This plate carries everything in a 60 kg driverless test vehicle. One is needed. Datum: x from the centreline, y from the vehicle's front face, in mm.

- Side walls' inner faces at x ±245; front wall's at y 6; tail at y 890. M4 screws come through the front wall at x ±110 and ±232, and through the sides every 141 from y 161 to 866.
- Two drive brackets on top: M6 threads at x ±197 and ±223, y 46 and 130; 5 mm dowels at x ±210, y 64 and 112. Each wheel pushes up with 220 N at x ±286.
- Castor blocks on top: M8 threads at x ±110, y 794 and 862. The castor wheel sweeps a radius of 69 about (0, 832), through the plate's level.
- Battery straps: M5 at x ±77.5, y 23 and 153.
- Rails, ducts and a brake chopper: thirteen M4 screws from above.
- Nothing may hang below the underside.

The plate has to take screws in its edges and sunk heads from below, and both set its thickness. At 8 mm, an M4 thread in the edge keeps 2 mm of metal on either side. The M8 countersinks go 4.6 mm deep and leave 3.4 mm.

Strength is no issue. A wheel's 220 N acts 98 mm outside the bracket's inner edge, so it bends a 110 mm wide strip with 21.6 N m / 1,173 mm³ = 18 MPa.

It is 5052-H32 sheet, 490 x 884 mm. The laser cuts the outline, and all holes are drilled afterwards, since they are threaded, countersunk or reamed. The dowel holes are 4.97 mm for a press fit, with a small countersink to start the pin.

The castor's opening has a radius of 80 mm, 11 more than the sweep. It is U-shaped and open at the tail, because the wheel swings to y 901, past the plate's end.

The model, in CadQuery:

```python
"""Floor plate."""

import cadquery as cq

WALL = 6
FLOOR_W = 490
SIDE_L = 884
FLOOR_T = 8
REAR = WALL + SIDE_L
INSIDE = FLOOR_W / 2
FRONT_SCREW_X = (-232, -110, 110, 232)
SIDE_SCREW_Y = range(161, 867, 141)
EDGE_TAP = 12
AXLE_Y = 88
BRACKET_T = 12
FOOT_SCREW_Y, FOOT_SCREW_IN = 42, (10, 36)
DOWEL_Y = 24
DOWEL_IN = 23
DOWEL_PRESS = 4.97
DOWEL_MOUTH = 5.8
SEAT_X = INSIDE - BRACKET_T  # gearbox flange
CASTOR_Y = 832
WELL_R = 80  # opening in the floor
BRIDGE_W = 244
BRIDGE_L = 124
BLOCK_T = 24
BLOCK_X, BLOCK_Y = (BRIDGE_W - BLOCK_T) / 2, REAR - BRIDGE_L / 2
BLOCK_PITCH = 68
BATTERY = (151, 98, 95)
BATTERY_PLAY = 4  # both drop freely into the tray; the straps' pads then grip them
BATTERY_X = (BATTERY[0] + BATTERY_PLAY) / 2
STRAP_SCREW_Y = 65
POWER_RAIL_X, POWER_RAIL_Y, POWER_RAIL_L = -37, 285, 262
CONTROL_RAIL_X, CONTROL_RAIL_Y, CONTROL_RAIL_L = -15, 553, 406
RAIL_SCREW_END = 20
DUCT_SCREW_END = 25
WIDE_DUCT = (126, 252, 60, 175, 78.5)  # x, y, width, length, height under the cover
LEFT_DUCT = (80, 535, 25, 300, 78.5)
RIGHT_DUCT = (-100, 600, 25, 250, 58.5)  # 21 clear of the modules, to swing them off the rail
DUCTS = (WIDE_DUCT, LEFT_DUCT, RIGHT_DUCT)
CHOPPER_X = 20
CHOPPER_Y = 193
CHOPPER_PITCH = 120
PITCH = {3: 0.5, 4: 0.7, 5: 0.8, 6: 1, 8: 1.25}
CORE = {3: 2.5, 4: 3.3, 5: 4.2, 6: 5, 8: 6.8}
CLEAR = {3: 3.4, 4: 4.5, 5: 5.5, 6: 6.6, 8: 9}
SUNK_HEAD, SUNK_BELOW = 2.24, 0.1  # ISO 10642 head in diameters; it lies this far under the face
RUN_OUT = 3  # pitches drilled past a blind thread


def four(across, along, x=0, y=0):
    return [(x + i * across / 2, y + j * along / 2) for i in (-1, 1) for j in (-1, 1)]


def ends(middle, length, margin):
    return (middle - length / 2 + margin, middle + length / 2 - margin)


def sink_d(size):
    return SUNK_HEAD * size + 2 * SUNK_BELOW


FOOT_SCREWS = [(s * (SEAT_X - i), AXLE_Y + j * FOOT_SCREW_Y) for s in (1, -1) for i in FOOT_SCREW_IN for j in (-1, 1)]
DOWELS = [(s * (SEAT_X - DOWEL_IN), AXLE_Y + j * DOWEL_Y) for s in (1, -1) for j in (-1, 1)]
BLOCK_SCREWS = four(2 * BLOCK_X, BLOCK_PITCH, 0, BLOCK_Y)
STRAP_SCREWS = four(2 * BATTERY_X, 2 * STRAP_SCREW_Y, 0, AXLE_Y)
RAIL_SCREWS = [(x, POWER_RAIL_Y) for x in ends(POWER_RAIL_X, POWER_RAIL_L, RAIL_SCREW_END)] + [(CONTROL_RAIL_X, y) for y in (*ends(CONTROL_RAIL_Y, CONTROL_RAIL_L, RAIL_SCREW_END), CONTROL_RAIL_Y)]
DUCT_SCREWS = [(x, at) for x, y, _, length, _ in DUCTS for at in ends(y, length, DUCT_SCREW_END)]
CHOPPER_SCREWS = [(x, CHOPPER_Y) for x in ends(CHOPPER_X, CHOPPER_PITCH, 0)]


def blind_taps(part, face, points, size, depth):
    return (
        part.copyWorkplane(face)
        .pushPoints(points)
        .hole(size, depth)
        .pushPoints(points)
        .hole(CORE[size], depth + RUN_OUT * PITCH[size])
    )


def countersinks(part, points, size):
    """Screw holes sunk into the underside, where local x is the plate's y."""
    return (
        part.copyWorkplane(cq.Workplane("YX"))
        .pushPoints([(y, x) for x, y in points])
        .cskHole(CLEAR[size], sink_d(size), 90)
    )


well = (
    cq.Workplane("XY")
    .center(0, CASTOR_Y + WELL_R)
    .slot2D(4 * WELL_R, 2 * WELL_R, 90)
    .extrude(FLOOR_T)
)
plate = (
    cq.Workplane("XY")
    .center(0, WALL + SIDE_L / 2)
    .rect(FLOOR_W, SIDE_L)
    .extrude(FLOOR_T)
    .cut(well)
)
plate = countersinks(plate, FOOT_SCREWS, 6)
plate = countersinks(plate, BLOCK_SCREWS, 8)
plate = (
    plate.copyWorkplane(cq.Workplane("XY", origin=(0, 0, FLOOR_T)))
    .pushPoints(DOWELS)
    .cskHole(DOWEL_PRESS, DOWEL_MOUTH, 90)
    .pushPoints(RAIL_SCREWS + DUCT_SCREWS + CHOPPER_SCREWS)
    .hole(4)
    .pushPoints(STRAP_SCREWS)
    .hole(5)
)

front = cq.Workplane("XZ", origin=(0, WALL, FLOOR_T / 2))
right = cq.Workplane("YZ", origin=(INSIDE, 0, FLOOR_T / 2))
left = cq.Workplane("ZY", origin=(-INSIDE, 0, FLOOR_T / 2))
plate = blind_taps(plate, front, [(x, 0) for x in FRONT_SCREW_X], 4, EDGE_TAP)
plate = blind_taps(plate, right, [(y, 0) for y in SIDE_SCREW_Y], 4, EDGE_TAP)
plate = blind_taps(plate, left, [(0, y) for y in SIDE_SCREW_Y], 4, EDGE_TAP)

result = plate
```
